A drone's support ring hangs inside a ball cage from five of these, so 7,500 a year. The part joins the ring to a cage rib that runs just outside it.

Sizes are radius from the ball's upright axis, then height above the ring's top face. The ring is 3.5 mm thick and ends at radius 188. It has two M3 holes at radius 183, 16 mm apart. The rib's section has its corners at (191.5, −0.8), (196.1, −3.1), (197.2, 2.4) and (192.5, 4.7), the outer two rounded to 1.1 mm. It is straight for 17 mm, and about 0.3 mm wider 12.5 mm to either side of its middle.

The part goes on from outside once ring and rib are in place, and must come off again for repairs. Stay within 204 mm of the ball's centre, which is 36 mm above the ring's top on the axis. In a crash each one carries about 105 N in any direction.

Going on from outside calls for a springy saddle: one wall wraps the rib, and its two ends run inward as flanges above and below the ring. Nylon 6 stretches enough to snap over the rib, and injection moulding suits the odd section.

The wall is 1.6 mm thick and the part 25 mm long. At mid-length each jaw stands 0.15 mm into the rib, so it grips without rattling. Two M3 bolts through both flanges and the ring close the loop. Undone, they let the saddle spring off.

A vertical 105 N acts about 11 mm outside the bolts. The flanges' mid-planes are some 5 mm apart, so they share it as 105 × 11 / 5 = 230 N each. Beside the two holes, at about 1.5 mm of wall, that is 230 / (18.6 × 1.5) = 8 MPa. Bending adds more than that: from the nuts' edge to the rib a wall spans about 8 mm, held at both ends. With half the load it takes 52 × 8 / 2 = 210 N mm on 25 × 1.5² / 6 = 9.4 mm³, or 22 MPa, so some 30 MPa in all. Nylon 6 in room air yields at about 45 MPa. One wall carrying the whole load would bear 45 + 8 = 53 MPa and yield, so load a bolted-up sample with 105 N, up and down, before the year's parts are ordered.

The section thins from the middle to both ends by 0.5° of draft, so the mould parts across the middle. The bolt holes run square to that pull: they need a slide above and one below, or drilling afterwards. At its ends the wall reaches 201.9 mm from the ball's centre.

The part in FreeCAD (millimetres):

```python
"""Clip."""

import FreeCAD as App
import Part
from FreeCAD import Vector
from math import atan, cos, degrees, radians, sin, sqrt, tan

BALL_R = 200
CENTRE_Z = 192.6  # height of the ball's centre over the floor
OPENING = 52.7
RIB_W, RIB_T, RIB_EDGE = 5.4, 5, 1.1  # width, depth, radius of the outer edges
LEG_ANGLE = degrees(atan(2)) / 2  # half the angle between the axes of two neighbouring openings in the cage
FRAME_Z = CENTRE_Z - 36  # height of the support ring's top over the floor
BOLT_HOLE = 3.2  # M3 clearance
RING_R = 188
RING_T = 3.5
RING_BOLT_R, RING_BOLT_ANGLE = 183, 2.5  # each pair of bolts lies this far to either side
RING_BOLT_X, RING_BOLT_Y = RING_BOLT_R * cos(radians(RING_BOLT_ANGLE)), RING_BOLT_R * sin(radians(RING_BOLT_ANGLE))
CLIP_L, CLIP_T, CLIP_IN_R, CLIP_DRAFT, CLIP_CORNER = 25, 1.6, 178, 0.5, 3
CLIP_GRIP = 0.15  # each jaw stands this far into the rib


def clip_section(thinner, z):
    """Across the clip: x is the radius from the ball's upright axis, y the height over the ring's top."""
    def on_rib(across, radius):
        along, tilt = sqrt(radius**2 - across**2), radians(90 - 2 * LEG_ANGLE)
        return along * cos(tilt) + across * sin(tilt), across * cos(tilt) - along * sin(tilt) + CENTRE_Z - FRAME_Z

    low, high, within = OPENING + CLIP_GRIP, OPENING + RIB_W - CLIP_GRIP, BALL_R - RIB_T - 0.55
    instep = on_rib(low, BALL_R - 0.6 * RIB_T)
    room = [Vector(x, y, z) for x, y in (
        (CLIP_IN_R, -RING_T), (RING_R + 1.5, -RING_T), instep, on_rib(low, BALL_R), on_rib(high, BALL_R), on_rib(high, within),
        (on_rib(low, within)[0], 0), (CLIP_IN_R, 0))]
    radii = [1, -(CLIP_T + 0.4), RIB_EDGE, RIB_EDGE, 0.3, -(CLIP_T + 0.5)]  # negative in the hollow corners

    def normal(start, end):
        return Vector(end.y - start.y, start.x - end.x, 0).normalize()

    def outline(out):
        """Ends of the lines and middles of the arcs, this far outside the room."""
        points = [room[0] + Vector(0, -out, 0)]
        for before, corner, after, radius in zip(room, room[1:], room[2:], radii):
            n1, n2 = normal(before, corner), normal(corner, after)
            centre = corner - (n1 + n2) * (radius / (1 + n1.dot(n2)))
            points += [centre + n * (radius + out) for n in (n1, (n1 + n2).normalize(), n2)]
        return points + [room[-1] + Vector(0, out, 0)]

    outer, inner = outline(CLIP_T - thinner), outline(thinner)[::-1]
    edges = []
    for side, following in ((outer, inner), (inner, outer)):
        for i in range(0, 3 * len(radii), 3):
            edges.append(Part.LineSegment(side[i], side[i + 1]))
            edges.append(Part.Arc(side[i + 1], side[i + 2], side[i + 3]))
        edges.append(Part.LineSegment(side[-2], side[-1]))
        edges.append(Part.LineSegment(side[-1], following[0]))
    return Part.Wire([e.toShape() for e in edges])


def make_clip():
    thinner = CLIP_L / 2 * tan(radians(CLIP_DRAFT))
    clip = Part.makeLoft([clip_section(thinner, -CLIP_L / 2), clip_section(0, 0), clip_section(thinner, CLIP_L / 2)], True, True)
    blank = Part.makeBox(60, 20, CLIP_L + 0.4, Vector(CLIP_IN_R + 0.3, -10, -(CLIP_L + 0.4) / 2))
    blank = blank.makeFillet(CLIP_CORNER, [e for e in blank.Edges if e.BoundBox.YLength > 19])
    clip = clip.common(blank)
    bolts = [Part.makeCylinder(BOLT_HOLE / 2, 20, Vector(RING_BOLT_X, -10, z), Vector(0, 1, 0)) for z in (RING_BOLT_Y, -RING_BOLT_Y)]
    return clip.cut(bolts)


result = make_clip()
Part.show(result)
```
